Last shell of a robot arm, between wrist and tool. z = 0 is the wrist seam's screw plane; the tool is toward minus.

The wrist ends in a Ø67.97 spigot, face at z = -4.5, with eight radial M3 threads at 27.5°, 67.5° and then every 45°. A rubber ring covers the seam on a Ø83 seat from z = -3.3, flush with Ø86.

Inside go a Ø62 circuit board, underside at z = -16.2 on 0.8 mm washers, with four M3 screws at radius 27; and a force sensor, Ø79.97 and 7.5 mm thick, seated at z = -22 by eight M3 × 14 screws at radius 36. Its four centre screws, within Ø35, are tightened from the wrist side. The tool flange's O-ring seals in a Ø80 bore at z = -35.6, and its disc starts at z = -38.5. An M8 × 0.5 connector, 9 mm long, enters sideways at z = -11.

Load 95 N m, splashes, 4,000 a year.

All the seats are concentric, so I turn the housing from thick 6061-T6 tube.

From the wrist side, a Ø68 socket takes the spigot, with eight countersunk holes in its rim. A Ø6.3 countersink cuts them and clears the shoulder at z = -3.3 by 0.15 mm; one of Ø7.9 would cut 0.65 mm into it. Below it a Ø64 room holds the board on a 4 mm web. The web's Ø42 opening lets a key reach the sensor's centre screws.

From the tool side, a Ø80 bore runs up to the sensor's seat at z = -22. Behind the seat the ring is solid out to Ø86, which gives the eight M3 threads 8 mm of depth; the screws use 6.5. Just inside the seat the face steps back by 1 mm, so the sensor touches only its rim. The 3 mm wall round the bore ends at z = -38, 0.5 mm short of the flange's disc, so the sensor alone carries the load.

The connector needs a flat. Milled at 41 mm from the axis, it leaves 9 mm of wall for the thread.

The part in OpenSCAD (millimetres):

```openscad
// Tool housing.

$fn = 96;

SMALL_R = 43;
SMALL_BACK = 3.3;
LEAD_IN = 0.5;
PITCH = 0.5;  // M3
BAND = 1.5;
SPIGOT_R = 34;
SOCKET_FLOOR = -4.5;
SOCKET_RIM = 3.7;
RADIAL_SCREWS = [27.5, 67.5, 112.5, 157.5, 202.5, 247.5, 292.5, 337.5];  // ISO 14581 M3; one odd screw clocks the seam
RADIAL_HEAD_R = 41.3;
RADIAL_HEAD = 5.5;
TOOL_HOUSING_END = -38;
TOOL_SOCKET_Z = -11;
TOOL_SOCKET_TURN = 90;
TOOL_SOCKET_SEAT = 41;
TOOL_FLAT_W = 11;
TOOL_ROOM_R = 32;
TOOL_WEB = [-21, -17];
TOOL_WEB_R = 21;
TOOL_BOARD_SCREW_R = 27;
SPIDER_Z = [-29.5, -22];
SPIDER_R = 40;
SPIDER_RIM_R = 31.5;
SPIDER_SCREW_R = 36;
SPIDER_THREAD = 8;

eps = 0.01;

// Children spaced evenly round a circle.
module ring(r, count, start = 0) {
    for (k = [0 : count - 1])
        rotate([0, 0, start + 360 * k / count]) translate([r, 0, 0]) children();
}

// A place on a cylinder, with its z pointing outward.
module radial(r, angle, z = 0) {
    rotate([0, 0, angle]) translate([r, 0, z]) rotate([0, 90, 0]) children();
}

function drill_depth(thread) = thread + 1.5 * PITCH + 0.1;

// A blind tapped hole from z = 0 downward, with the drill's run-out.
module tapped(d, thread) {
    core = (d - PITCH) / 2;
    deep = drill_depth(thread);
    rotate_extrude()
        polygon([
            [0, eps], [0, -deep - core * tan(20)], [core, -deep],
            [core, -thread], [d / 2, -thread], [d / 2, eps]
        ]);
}

// From under the flat ring round the rim of a screwed seam to the shoulder in its bore.
socket_rim = [
    [SMALL_R - BAND, -SMALL_BACK],
    [SMALL_R - BAND, SOCKET_RIM],
    [SPIGOT_R + LEAD_IN, SOCKET_RIM],
    [SPIGOT_R, SOCKET_RIM - LEAD_IN],
    [SPIGOT_R, SOCKET_FLOOR]
];

// Cut with a 6.3 countersink, which clears the shoulder beside the flat ring.
module countersinks() {
    for (angle = RADIAL_SCREWS)
        radial(RADIAL_HEAD_R, angle)
            rotate_extrude()
                polygon([
                    [0, 0.4], [0, -9], [1.6, -9],
                    [1.6, 1.6 - RADIAL_HEAD / 2], [RADIAL_HEAD / 2 + 0.4, 0.4]
                ]);
}

module body() {
    rotate_extrude($fn = 288)
        polygon(concat(
            [
                [SMALL_R - LEAD_IN, TOOL_HOUSING_END],
                [SMALL_R, TOOL_HOUSING_END + LEAD_IN],
                [SMALL_R, -SMALL_BACK]
            ],
            socket_rim,
            [
                [TOOL_ROOM_R, SOCKET_FLOOR],
                [TOOL_ROOM_R, TOOL_WEB[1]],
                [TOOL_WEB_R, TOOL_WEB[1]],
                [TOOL_WEB_R, TOOL_WEB[0]],
                [SPIDER_RIM_R, TOOL_WEB[0]],
                [SPIDER_RIM_R + 1, SPIDER_Z[1]],
                [SPIDER_R, SPIDER_Z[1]],
                [SPIDER_R, TOOL_HOUSING_END + LEAD_IN],
                [SPIDER_R + LEAD_IN, TOOL_HOUSING_END]
            ]
        ));
}

difference() {
    body();
    countersinks();
    translate([0, 0, SPIDER_Z[1]])
        ring(SPIDER_SCREW_R, 8, 22.5)
            rotate([180, 0, 0]) tapped(3, SPIDER_THREAD);
    translate([0, 0, TOOL_WEB[1] - 5])
        ring(TOOL_BOARD_SCREW_R, 4, 45)
            cylinder(r = 1.5, h = 5 + eps);
    // flat and M8 x 0.5 for the connector
    radial(TOOL_SOCKET_SEAT, TOOL_SOCKET_TURN, TOOL_SOCKET_Z) {
        translate([-TOOL_FLAT_W / 2, -SMALL_R / 2, 0])
            cube([TOOL_FLAT_W, SMALL_R, 3]);
        translate([0, 0, -12])
            cylinder(r = 4, h = 12 + eps);
    }
}
```
